- Needed: 80 a year, one for each rubber track of a 145 kg robot.
- Job: drives the track by its guide lugs, and carries the track's inner half.
- Datum: the track's middle plane, outward positive.
- Track: 98 mm wide, pitch 39.7 mm. Its inner face runs at 82 mm radius, with 14 lugs to a turn. A lug is 32 mm wide and 20 mm high, 18.5 mm thick at the root and 8 mm at the tip.
- Shaft: 25 mm, with an 8 x 7 x 32 key to DIN 6885. A sleeve stops the part at -47 mm. The shaft ends at +23 mm, where a 38 mm washer and an M8 screw clamp the part.
- A separate ring carries the outer half of the track, from +19 to +47 mm. Its bore is 84 mm, and 14 M4 screws hold it on a 140 mm circle.
- A 101 mm cover closes the end at +37 mm, with four M8 bolts on a 62 mm circle.
- Torque: 58 N m rated, 150 N m peak, both ways, in mud.

At the peak, the key presses with 150 / 0.0125 = 12 kN on about 3 x 24 mm: 167 MPa. That is within 6061-T6, and aluminium keeps the wheel light. It is turned first; then the tooth gaps and keyway are cut.

The drum is 164 mm across from -47 to -19 mm. Between -19 and +19 mm lie 14 gaps, 38 mm wide for the 32 mm lugs. Their floors are at 58 mm radius, 4 mm below the lugs' tips, and their flanks leave about 2 mm each side.

A tooth is 15 mm thick at the screw circle, so each takes one M4 thread for the ring. The ring sits on an 83.9 mm spigot, whose end carries the cover's M8 threads. A 44 mm counterbore makes room for the washer.

The hub ends at 23.5 mm, half a millimetre past the shaft, so the washer clamps the sprocket and not the shaft. A 22 mm deep groove in the inner face saves weight.

CAD program (FreeCAD, mm):

```python
"""Sprocket. The inner drum, the teeth that drive the track's lugs, and the keyed hub."""

import FreeCAD as App
import Part
from FreeCAD import Vector
import math

PITCH = {2: 0.4, 2.5: 0.45, 3: 0.5, 4: 0.7, 5: 0.8, 6: 1, 8: 1.25, 10: 1.5, 12: 1.75, 16: 2}  # ISO metric coarse
BOND = 0.1
LUG_H = 20
SPROCKET_D = 164
SPROCKET_TEETH = 14
SPROCKET_HALF = 47
SPROCKET_SCREWS = 140
SPROCKET_HUB = 84
COVER_BOLTS = 62
WHEEL_GAP = 19
KEY = (8, 7, 32)
HUB_END = 23.5


def half_section(*corners):
    """The half section of a round piece, through corners (diameter, z). A negative third number chamfers that corner."""
    spots = [Vector(corner[0] / 2, 0, corner[1]) for corner in corners]
    points = []
    for k, corner in enumerate(corners):
        if len(corner) == 3:
            for other in (spots[k - 1], spots[(k + 1) % len(spots)]):
                points.append(spots[k] + (other - spots[k]).normalize() * -corner[2])
        else:
            points.append(spots[k])
    return Part.Face(Part.makePolygon(points + points[:1]))


def bolt_circle(d, count, z=0, start=0):
    """Places on a circle."""
    angles = [math.radians(start + k * 360 / count) for k in range(count)]
    return [Vector(d / 2 * math.cos(a), d / 2 * math.sin(a), z) for a in angles]


def drilled(shape, spots, d, depth):
    return shape.cut([Part.makeCylinder(d / 2, depth, spot, Vector(0, 0, -1)) for spot in spots])


def tapped(shape, spots, m, depth):
    """A blind thread, drilled three pitches deeper."""
    shape = drilled(shape, spots, m, depth)
    return drilled(shape, spots, round(m - PITCH[m] + 0.001, 2 if m < 3 else 1), depth + 3 * PITCH[m])


def sprocket_screws(z):
    return bolt_circle(SPROCKET_SCREWS, SPROCKET_TEETH, z, 180 / SPROCKET_TEETH)


root, face = SPROCKET_D / 2 - LUG_H + 2, SPROCKET_HALF - 10
wheel = half_section(
    (25, -SPROCKET_HALF, -0.5), (SPROCKET_D, -SPROCKET_HALF, -1.5), (SPROCKET_D, -WHEEL_GAP), (SPROCKET_D - 2, -WHEEL_GAP), (SPROCKET_D - 2, WHEEL_GAP),
    (SPROCKET_HUB - BOND, WHEEL_GAP), (SPROCKET_HUB - BOND, face, -0.6), (44, face, -0.5), (44, HUB_END), (25, HUB_END),
).revolve(Vector(0, 0, 0), Vector(0, 0, 1), 360)

# gaps between the teeth, rounded at the root
corners = [(root - 6, -5), (root + 22, -12.5), (root + 22, 12.5), (root - 6, 5)]
points = [Vector(x, y, -WHEEL_GAP) for x, y in corners]
gap = Part.Face(Part.makePolygon(points + points[:1])).extrude(Vector(0, 0, 2 * WHEEL_GAP))
gap = gap.makeFillet(5.5, [e for e in gap.Edges if abs(e.CenterOfMass.z) < 0.01 and e.CenterOfMass.x < root])
wheel = wheel.cut([gap.rotated(Vector(0, 0, 0), Vector(0, 0, 1), k * 360 / SPROCKET_TEETH) for k in range(SPROCKET_TEETH)])

# lightening
bottom = Vector(0, 0, -SPROCKET_HALF)
wheel = wheel.cut(Part.makeCylinder(SPROCKET_SCREWS / 2 + 2, 22, bottom).cut(Part.makeCylinder(26, 22, bottom)))

# DIN 6885 keyway
wheel = wheel.cut(Part.makeBox(15.8, KEY[0], 2 * SPROCKET_HALF, Vector(0, -KEY[0] / 2, -SPROCKET_HALF)))

wheel = tapped(wheel, sprocket_screws(WHEEL_GAP), 4, 14)
wheel = tapped(wheel, bolt_circle(COVER_BOLTS, 4, face, 45), 8, 16)

result = wheel.removeSplitter()
Part.show(result)
```
